Please design the battery door of a 240 g toy robot. It also carries the small wheel that the robot leans back on.

Datum: x from the mid-plane, y back from the main wheels' axis, z up from the floor. The door covers the back of a box about 37 mm wide, from a sill at z = 6.0 to z = 63, and seats at y = 26.8. The sill is 1.2 mm thick and has three slots at x = 0 and ±5.7, each 3.8 mm wide, from y = 24.75 to 26.8. An M2 thread waits at x = 0, z = 59.6. The bay's top wall is at z = 56.3 near the door. Inside stand three cells, 10.5 mm across, at x = 0 and ±11.4, y = 21.4. The middle one stands on a spring, with its lower end at z = 11.

The tail wheel is 14 mm across and 6.4 mm wide, on a fixed 2 × 10 mm pin, knurled at one end, at y = 36.5, z = 7. Set down tail first, the robot puts its whole 2.4 N there.

Yearly need: 100,000.

The tail wheel pushes up, nearly 8 mm behind the door, so the door has to be held in height as well as shut. Two lugs fit under the bay's top wall with 0.2 mm of play and take the upward load. Two ribs, 1.3 mm wide and 3.2 mm deep, lead it there, in the gaps between the cells. With 2.4 N at a lever of 10.7 mm the moment is 26 N mm, about 6 MPa if the ribs carried it alone.

Three tongues drop through the sill, and the door swings shut about its lower edge, so one screw at the top is enough.

It is moulded in ABS, 2 mm thick. The wheel runs between two cheeks 1.5 mm thick at the pin, whose 1.98 mm bore grips it. One slide from below frees the tongues and the underside of the housing, and another cores the pin's bore. A raised badge decorates the back.

The model, in CadQuery:

```python
"""Battery door. Three tongues go through the sill, and the door swings shut about its lower edge. Two ribs between the cells stiffen it
and lead the tail's load up to two lugs under the bay's top wall."""

import math
import cadquery as cq

DRAFT = 1.0
BOSS_DRAFT = 0.6
DECK_Z = 63.2
CELL_PITCH = 11.4
PACK_HALF, PACK_R, PACK_Y = 18.7, 7, (14.7, 26.8)  # the box on the back that holds the bay
BAY_Z = (6.0, 56.2)
DOOR_T, DOOR_SCREW_Z, DOOR_PLAY, DOOR_LUG, DOOR_RIB = 2, 59.6, 0.1, (3, 2), (1.3, 3.2)
TONGUE_W, TONGUE_T, TONGUE_Z, TONGUE_PLAY = 3.4, 1.6, (4.7, 9.5), 0.15  # three tongues, half a cell's pitch apart
DOOR_SCREW = (2, 6)
BADGE_Z, BADGE_SIZE = 38, (20, 26)  # the shield that stands in relief on the door
ROLLER_D = 14
ROLLER_W = 6.4
ROLLER_Y = 36.5
ROLLER_PIN = (2, 10)
CHEEK_R = 2.8
KNURL_BORE = 1.98  # a knurl's crests, 2.18 across, bite 0.2 into it
SIDES = (-1, 1)
DOOR_Y = PACK_Y[1] + DOOR_T
DOOR_SILL_Z = BAY_Z[0] + DOOR_PLAY
TONGUE_X = [k * CELL_PITCH / 2 for k in (-1, 0, 1)]
TONGUE_Y = (PACK_Y[1] - TONGUE_PLAY - TONGUE_T, PACK_Y[1] - TONGUE_PLAY)


def slope(degrees):
    return math.tan(math.radians(degrees))


def hull(plane, circles, grow=0.0):
    """The outline round circles (u, v, radius), given anticlockwise."""
    circles, runs = [(cq.Vector(u, v), r + grow) for u, v, r in circles], []
    for (a, ra), (b, rb) in zip(circles, circles[1:] + circles[:1]):
        gap = b - a
        angle = math.atan2(gap.y, gap.x) - math.acos((ra - rb) / gap.Length)
        out = cq.Vector(math.cos(angle), math.sin(angle))
        runs.append((a + out * ra, b + out * rb))
    outline = plane.moveTo(runs[0][0].x, runs[0][0].y)
    for (_, end), (onward, _) in zip(runs, runs[1:] + runs[:1]):
        outline = outline.lineTo(end.x, end.y).tangentArcPoint((onward.x, onward.y), relative=False)
    return outline.close()


def oblong(w, h, r):
    """The corner circles of a rounded rectangle."""
    return [(i * (w / 2 - r), j * (h / 2 - r), r) for i, j in ((1, -1), (1, 1), (-1, 1), (-1, -1))]


def block(circles, start, end, draft):
    """A rounded block along y whose outline shrinks by the draft from start to end."""
    shrink = abs(end - start) * slope(draft)
    rims = [hull(cq.Workplane("XZ", origin=(0, y, 0)), circles, grow).val() for y, grow in ((start, 0), (end, -shrink))]
    return cq.Workplane(obj=cq.Solid.makeLoft(rims, True))


def pack_outline(inset, low):
    half, high = PACK_HALF - inset, DECK_Z + 0.2 - 2 * inset
    return [(half - 2, low + 2, 2), (half - PACK_R, high - PACK_R, PACK_R), (PACK_R - half, high - PACK_R, PACK_R), (2 - half, low + 2, 2)]


inner, sill, lintel, roller = PACK_Y[1], DOOR_SILL_Z, BAY_Z[1] - DOOR_PLAY, (ROLLER_Y, ROLLER_D / 2)

cheeks = hull(
    cq.Workplane("YZ"),
    [(DOOR_Y + 0.8, sill + 3.2, 3), (*roller, CHEEK_R), (ROLLER_Y - 3, 15, 3), (DOOR_Y + 0.8, 15, 3)],
).extrude(8, both=True)
housing = (
    block(oblong(ROLLER_PIN[1] + 0.2, 34, 3), inner + 0.5, ROLLER_Y + 7, BOSS_DRAFT)
    .cut(block(oblong(ROLLER_W + 0.4, 30.6, 1.4), inner, ROLLER_Y + 8, -BOSS_DRAFT))
    .intersect(cheeks)
)

door = block(pack_outline(0.22, sill), inner, DOOR_Y, DRAFT).faces(">Y").edges().fillet(0.8)

badge = cq.Workplane("XZ", origin=(0, DOOR_Y, BADGE_Z))
door = door.union(badge.ellipse(BADGE_SIZE[0] / 2, BADGE_SIZE[1] / 2).extrude(-0.5))
badge = cq.Workplane("XZ", origin=(0, DOOR_Y, BADGE_Z))
door = door.union(
    badge.polyline([(-2.8, -14), (2.8, -14), (1.6, -11), (1.6, 11), (3.6, 14), (-3.6, 14), (-1.6, 11), (-1.6, -11)])
    .close()
    .extrude(-1)
)
badge = cq.Workplane("XZ", origin=(0, DOOR_Y, BADGE_Z))
door = door.union(badge.slot2D(BADGE_SIZE[0] + 4, 1.2).extrude(-1))
door = door.cut(
    cq.Workplane("XZ", origin=(0, DOOR_Y + 1, BADGE_Z)).rarray(8.4, 7.6, 2, 2).circle(2).extrude(1.2)
)
door = door.union(housing)

(wide, deep), (front, back), (tip, top) = DOOR_LUG, TONGUE_Y, TONGUE_Z  # tongues, ribs and lugs
door = door.union(
    cq.Workplane("XY", origin=(0, front, sill))
    .box(TONGUE_X[-1] - TONGUE_X[0] + TONGUE_W, inner - front, top - sill, centered=(True, False, False))
)
for x in TONGUE_X:
    door = door.union(
        cq.Workplane("YZ", origin=(x, 0, 0))
        .polyline([(back, sill), (front, sill), (front, tip + 0.7), (front + 0.5, tip), (back, tip)])
        .close()
        .extrude(TONGUE_W / 2, both=True)
    )
rib_low, rib_high = sill + 0.8, lintel - 1
for x in (side * CELL_PITCH / 2 for side in SIDES):
    door = door.union(
        cq.Workplane("XZ", origin=(x, inner, (rib_low + rib_high) / 2))
        .rect(DOOR_RIB[0], rib_high - rib_low)
        .extrude(DOOR_RIB[1], taper=DRAFT)
    )
    door = door.union(
        cq.Workplane("YZ", origin=(x, 0, 0))
        .polyline([(inner, lintel), (inner - deep + 0.4, lintel), (inner - deep, lintel - 0.4), (inner - deep, lintel - deep), (inner, lintel - deep)])
        .close()
        .extrude(wide / 2, both=True)
    )

screw_hole = cq.Workplane("XZ", origin=(0, inner, DOOR_SCREW_Z)).circle(DOOR_SCREW[0] / 2 + 0.2).extrude(-DOOR_T)
pin_hole = cq.Workplane("YZ").moveTo(*roller).circle(KNURL_BORE / 2).extrude(6, both=True)
door = door.cut(screw_hole).cut(pin_hole)

result = door
```
